- Job: closes the left end of a benchtop machine's base and joins its cross members to its uprights.
- Datum: y from the machine's front, z from the bench.
- Two 40 mm cross rails butt on its inner face, with M8 end threads at y 72 and 450, z 123.5. Two floor bars have M5 end threads at y 222, 238, 442 and 458, z 35.
- M6 screws arrive from the uprights at y 30 and 498, z 60 and 130.
- A removable shell slides over the outer face, 10 mm from the rail ends. Its M4 screws are at (107, 139), (107, 53) and (437, 56).
- A floor sheet at z 26.5 has M4 screws at y 105, 260 and 535; a rear wall at y 549 has them at z 45 and 135. A deck sheet lies at z 153.5.
- A stay inside has M4 threads at y 325, z 120 and 140. An M4 earth screw goes in at (310, 95).
- Cooling air enters through 49 shell holes over y 342 to 426, z 51 to 103.
- Load: 140 N from the rails. 100 a year.

The neighbours leave exactly 10 mm between rail ends and shell, so this is a flat plate. I laser-cut it from 10 mm 6061, 539 x 127 mm, then mill, drill and tap it, and anodise it. The seats of the earth tag and of the panels' screws stay bare, so that they conduct.

The shell slides over the outer face, so no head may stand proud. The M8 and M5 screws are countersunk. The stay's M4 heads sit in counterbores 4.5 mm deep. Screws that arrive from the uprights and the shell find threads through the full 10 mm. Floor sheet and rear wall are screwed into the edges with M4, which leaves 3 mm of metal on each side of the thread.

Behind the air holes I mill a pocket 4 mm deep, 92 x 63 mm, and open a 56 mm hole in its floor. Without the pocket, the holes outside that circle would be blocked. A window of 153 x 60 mm takes out 0.25 kg; the 140 N load doesn't need that metal.

The part in OpenSCAD (millimetres):

```openscad
// Left side plate.

$fn = 96;
eps = 0.01;

M4_PITCH = 0.7;
M4_CLEARANCE = 4.5;
M5_CLEARANCE = 5.5;
M8_CLEARANCE = 9;
M4_COUNTERBORE = 8.1;

HALF_WIDTH = 450;
DEPTH = 550;
BOTTOM = 25;
DECK = 155;
CHEEK = 4;
VENT_Y = [342, 426];  // first and last vent
VENT_Z = [51.5, 102.5];
SKIN = 1.5;
THIN = 1;
WALL_Y = DEPTH - THIN;
SIDE_WINDOW = [[137, 290], [60, 120]];
STAY_Y = [310, 340];
PLATE = 10;
PROFILE = 40;
SIDE_X = HALF_WIDTH - CHEEK;
FRAME_X = SIDE_X - PLATE;
FRAME_Z = BOTTOM + SKIN;
SKIN_Z = DECK - SKIN;
SUBPLATE_Z = SKIN_Z - PLATE;
UPRIGHT_Y = [30, 498];
FRAME_FRONT = UPRIGHT_Y[0] - PROFILE / 2;
RAIL_Y = [72, 450];
RAIL_Z = SUBPLATE_Z - PROFILE / 2;
FLOOR_BAR_Y = [230, 450];
BASE_BOLT_Z = [60, 130];
FAN_Y = 384;
FAN_Z = 77;
FAN = 60;
FRAME_EARTH = [310, 95];
PAN_SCREW_Y = [105, 260, 535];
WALL_SCREW_Z = [45, 135];
SCREW_LENGTH = 10;  // pan and wall screws
SHELL_SCREWS = [[107, 139], [107, 53], [437, 56]];
STAY_BASE_Z = [120, 140];
STAY_BASE_GRIP = 5.5;

// The plate is drawn lying down: x is its depth, y its height,
// and z runs from the inner face (0) to the outer face (PLATE).

module window(us, vs, radius) {
    translate([us[0] + radius, vs[0] + radius])
        offset(r = radius)
            square([us[1] - us[0] - 2 * radius, vs[1] - vs[0] - 2 * radius]);
}

module hole(d, at) {
    translate([at[0], at[1], -eps])
        cylinder(d = d, h = PLATE + 2 * eps);
}

// Clearance hole with a countersink in the outer face.
module countersunk(m, d, at) {
    mouth = 2.24 * m;
    sink = (mouth - d) / 2;
    hole(d, at);
    translate([at[0], at[1], PLATE - sink])
        cylinder(r1 = d / 2, r2 = mouth / 2 + eps, h = sink + eps);
}

// A blind M4 thread at its major diameter; its core hole is two pitches deeper.
module tapped(depth) {
    translate([0, 0, -eps]) {
        cylinder(d = 4, h = depth + eps);
        cylinder(d = 4 - M4_PITCH, h = depth + 2 * M4_PITCH + eps);
    }
}

module plate() {
    difference() {
        translate([FRAME_FRONT, FRAME_Z, 0])
            cube([WALL_Y - FRAME_FRONT, SKIN_Z - FRAME_Z, PLATE]);

        translate([0, 0, -eps])
            linear_extrude(PLATE + 2 * eps)
                window(SIDE_WINDOW[0], SIDE_WINDOW[1], 6);

        // plenum behind the vents
        translate([0, 0, PLATE - 4])
            linear_extrude(4 + eps)
                window([VENT_Y[0] - 4, VENT_Y[1] + 4], [VENT_Z[0] - 6, VENT_Z[1] + 6], 6);
        hole(FAN - 4, [FAN_Y, FAN_Z]);

        // rails and floor bars
        for (y = RAIL_Y)
            countersunk(8, M8_CLEARANCE, [y, RAIL_Z]);
        for (y = FLOOR_BAR_Y, dy = [-8, 8])
            countersunk(5, M5_CLEARANCE, [y + dy, FRAME_Z + 8.5]);

        // threads through the plate
        for (y = UPRIGHT_Y, z = BASE_BOLT_Z)
            hole(6, [y, z]);
        for (at = SHELL_SCREWS)
            hole(4, at);
        hole(4, FRAME_EARTH);

        // blind threads in the lower and rear edges
        for (y = PAN_SCREW_Y)
            translate([y, FRAME_Z, PLATE / 2])
                rotate([-90, 0, 0])
                    tapped(SCREW_LENGTH - SKIN + 1.5 * M4_PITCH);
        for (z = WALL_SCREW_Z)
            translate([WALL_Y, z, PLATE / 2])
                rotate([0, -90, 0])
                    tapped(SCREW_LENGTH - THIN + 1.5 * M4_PITCH);

        // stay base screws, counterbored from the outer face
        for (z = STAY_BASE_Z) {
            at = [(STAY_Y[0] + STAY_Y[1]) / 2, z];
            hole(M4_CLEARANCE, at);
            translate([at[0], at[1], STAY_BASE_GRIP])
                cylinder(d = M4_COUNTERBORE, h = PLATE - STAY_BASE_GRIP + eps);
        }
    }
}

mirror([1, 0, 0])
    translate([FRAME_X, 0, 0])
        rotate([90, 0, 90])
            plate();
```
